Pulled by the fingers, this bar unlocks the screen of a rack drawer. Datum: x from the middle, y up the screen from its hinge, z back from the bezel's inner face (mm).
- Two lock bolts carry 4 mm pins at x ±94, y 376, which must move inwards by 4. Each pushes back with up to 6 N. The bolts must also snap in without moving the bar.
- Bar rides on the bolts' faces, z 11.7, under screw heads that leave 2.1.
- Fixed 4 mm guide pins: x ±26, y 376. Fixed boss, 6 square: x 0, y 429.5. Two round screw bosses, 6.2 across, also stand under the bar: x ±82, y 424.5. All three rise from the gap's floor to z 8.
- Return spring, 3.6 across, 35.4 long, ends on the square boss: 2 N, rising 0.26 N/mm.
- Sits in a handle gap: floor z 2, 206 wide there, sides leaning out 30°; front arc of 680 radius, apex y 437.
- Pull 30 N at most; a 100 N jerk at the end of travel.
- 2,000 a year.

The bar turns a forward pull into two inward strokes. I let it move 10 mm for the bolts' 4, a cam angle of 22 degrees. With friction of 0.2 the pull is 2 x 6 x 0.65 for the bolts plus 4.6 N for the spring, about 12 N before friction in the bolts' guides.

Each cam is a triangular opening, not a slot. Its sloping side drives the pin, and the open side lets the bolt snap in alone.

Acetal slides on the steel pins without grease. Two 2 mm lugs carry the cams and the guide slots, 4.2 mm wide. Those slots also end the travel: a 100 N jerk puts 50 N on each, about 6 MPa. Ribs either side of the boss, with 0.2 mm of play, keep the bar square, and smaller ones hold the spring.

The body is an injection-moulded shell with 2 mm walls and 1 degree of draft. It follows the handle's arc with 0.6 mm to the gap's sides. A pocket about 150 mm wide behind a lowered lip takes the fingers. A plain two-part mould parts across the rear wall at half the lugs' thickness, and the wall's outer face leans inwards by 1 degree both ways from there. With one lean from top to foot, the steel under the lugs would be caught by 0.17 mm over 9.5 mm of height. This leaves the wall's foot 1.6 mm thick.

CAD program (FreeCAD, mm):

```python
"""Release bar. Pulled forward, its cams draw both lock bolts in; the bolts can snap in without it. Two guide screws and a boss of the handle keep it square."""

from math import cos, radians, sqrt, tan

import FreeCAD as App
import Part
from FreeCAD import Vector

SIDES = (1, -1)  # right, left
SHEET = 1.5
THICK = 3
WALL, DRAFT = 2, 1  # mouldings
PIVOT = 4.2
ARCH_R = 680  # the handle's arc, which the bar follows
LOCK_Y = (13, 29)
HINGE_Y = 397
FACE_Z = 9
HANDLE_X, HANDLE_Y, HANDLE_APEX, HANDLE_H, BAR_X, BAR_LEAN = 213.5, 389, 437, 20.5, 103, 30
HANDLE_SCREWS = [(0, 429.5), *[(s * x, y) for s in SIDES for x, y in ((82, 424.5), (204.5, 396.5))]]
CATCH_Y = HINGE_Y - sum(LOCK_Y) / 2
STROKE = 4
BAR_STROKE = 10
CATCH_Z, GUIDE_X, DRIVE_X, LUG, BAR_KEY = -2.6, 26, 94, ((18, 101), (360.5, HANDLE_Y + 1.5)), 6
LUG_FACE = CATCH_Z - THICK / 2 - 0.1  # where the release bar's lugs lie on the bolts


def polygon(points):
    return Part.makePolygon([*points, points[0]])


def prism(points, direction):
    return Part.Face(polygon(points)).extrude(direction)


def rectangle(x, y, z, width, depth):
    """A rectangle centred on x, y."""
    return polygon([
        Vector(x + i * width / 2, y + j * depth / 2, z)
        for i, j in ((-1, -1), (1, -1), (1, 1), (-1, 1))
    ])


def arch_y(apex, x, radius=ARCH_R):
    return apex - radius + sqrt(radius**2 - x**2)


def arch(z, half, back, apex, inset=0):
    """The plan of a front moulding: straight behind, an arc in front."""
    half, back, radius = half - inset, back + inset, ARCH_R - inset
    corner = arch_y(apex - inset, half, radius)
    left, right = Vector(-half, corner, z), Vector(half, corner, z)
    back_left, back_right = Vector(-half, back, z), Vector(half, back, z)
    return Part.Wire([
        Part.LineSegment(left, back_left).toShape(),
        Part.LineSegment(back_left, back_right).toShape(),
        Part.LineSegment(back_right, right).toShape(),
        Part.Arc(right, Vector(0, apex - inset, z), left).toShape(),
    ])


def slope(start, end, inset=0):
    """All above the line through two (y, z), lowered by inset."""
    normal = Vector(0, start[1] - end[1], end[0] - start[0])
    block = Part.makeBox(600, 300, 100, Vector(-300, -150, -inset))
    block.Placement = App.Placement(Vector(0, *start), App.Rotation(Vector(0, 0, 1), normal))
    return block


BAR_SLOPE = ((425, HANDLE_H), (HANDLE_APEX, 13))


def bar_room(grow, floor):
    """The V-shaped gap in the handle's middle, above its shelf."""
    lean = radians(BAR_LEAN)
    x, z = BAR_X + grow / cos(lean), 40
    return prism(
        [
            Vector(s * (x + (h - WALL) * tan(lean)), HANDLE_APEX + 10, h)
            for s, h in ((-1, floor), (1, floor), (1, z), (-1, z))
        ],
        Vector(0, -90, 0),
    )


def bar_body(inset):
    half, back, radius = HANDLE_X - inset, HANDLE_Y + inset, ARCH_R - inset
    height = HANDLE_H - inset
    draft = height * tan(radians(DRAFT))
    front = HANDLE_APEX + 10
    body = Part.makeCone(radius, radius - draft, height, Vector(0, HANDLE_APEX - ARCH_R, 0))
    body = body.common(prism(
        [Vector(-half, y, z) for y, z in ((back, 0), (front, 0), (front, height), (back + draft, height))],
        Vector(2 * half, 0, 0),
    ))

    # finger pocket
    low, high = 8 - inset, HANDLE_H + 1
    plan = (76, HANDLE_Y + 7, HANDLE_APEX - 23)
    pocket = Part.makeLoft([arch(low, *plan, -inset), arch(high, *plan, -inset - 0.4)], True)

    # the lip is lowered before it
    lip = prism(
        [
            Vector(s * (x + inset), HANDLE_Y + 15 - inset, z - inset)
            for s, x, z in ((-1, 74, 15), (1, 74, 15), (1, 84, 25), (-1, 84, 25))
        ],
        Vector(0, 40, 0),
    )
    return body.cut(slope(*BAR_SLOPE, inset)).cut(pocket).cut(lip)


LUG_Z = FACE_Z - SHEET - LUG_FACE

floor, rest, pulled, boss = WALL + 0.2, CATCH_Y, CATCH_Y - BAR_STROKE, HANDLE_SCREWS[0][1]

bar = bar_body(0).cut(bar_body(WALL))

for s in SIDES:  # ribs beside the spring and beside the boss
    back, front = HANDLE_Y + 7, boss - BAR_STROKE - 4
    spring_rib = Part.makeBox(1.5, front - back, 7 - floor, Vector(s * 2.75 - 0.75, back, floor))
    height = 11.5
    widening = 2 * height * tan(radians(0.5))
    x, y = s * (BAR_KEY / 2 + 0.95), boss - 4
    boss_rib = Part.makeLoft(
        [
            rectangle(x, y, floor, 1.5, BAR_STROKE + 11),
            rectangle(x, y, floor + height, 1.5 + widening, BAR_STROKE + 11 + widening),
        ],
        True,
    )
    bar = bar.fuse(spring_rib).fuse(boss_rib)

bar = bar.common(bar_room(-0.6, floor))

# the mould parts at half the lugs' thickness; below, the rear wall leans the other way, to free the steel under the lugs
parting = LUG_Z + WALL / 2
relief = prism(
    [
        Vector(-HANDLE_X, HANDLE_Y, 0),
        Vector(-HANDLE_X, HANDLE_Y + 2 * parting * tan(radians(DRAFT)), 0),
        Vector(-HANDLE_X, HANDLE_Y, 2 * parting),
    ],
    Vector(2 * HANDLE_X, 0, 0),
)
bar = bar.cut(relief)

up = Vector(0, 0, WALL)
cam_path = polygon([
    Vector(DRIVE_X, rest, LUG_Z),
    Vector(DRIVE_X - STROKE, rest, LUG_Z),
    Vector(DRIVE_X - STROKE, pulled, LUG_Z),
])
cam = Part.Face(cam_path).makeOffset2D(2).extrude(up)

r = PIVOT / 2
rest_right, rest_left = Vector(GUIDE_X + r, rest, LUG_Z), Vector(GUIDE_X - r, rest, LUG_Z)
pulled_right, pulled_left = Vector(GUIDE_X + r, pulled, LUG_Z), Vector(GUIDE_X - r, pulled, LUG_Z)
slot = Part.Wire([
    Part.Arc(rest_right, Vector(GUIDE_X, rest + r, LUG_Z), rest_left).toShape(),
    Part.LineSegment(rest_left, pulled_left).toShape(),
    Part.Arc(pulled_left, Vector(GUIDE_X, pulled - r, LUG_Z), pulled_right).toShape(),
    Part.LineSegment(pulled_right, rest_right).toShape(),
])
guide = Part.Face(slot).extrude(up)

lug = Part.makeBox(*[b - a for a, b in LUG], WALL, Vector(*[a for a, b in LUG], LUG_Z))
lug = lug.cut(cam).cut(guide)

result = bar.fuse(lug).fuse(lug.mirror(Vector(0, 0, 0), Vector(1, 0, 0))).removeSplitter()
Part.show(result)
```
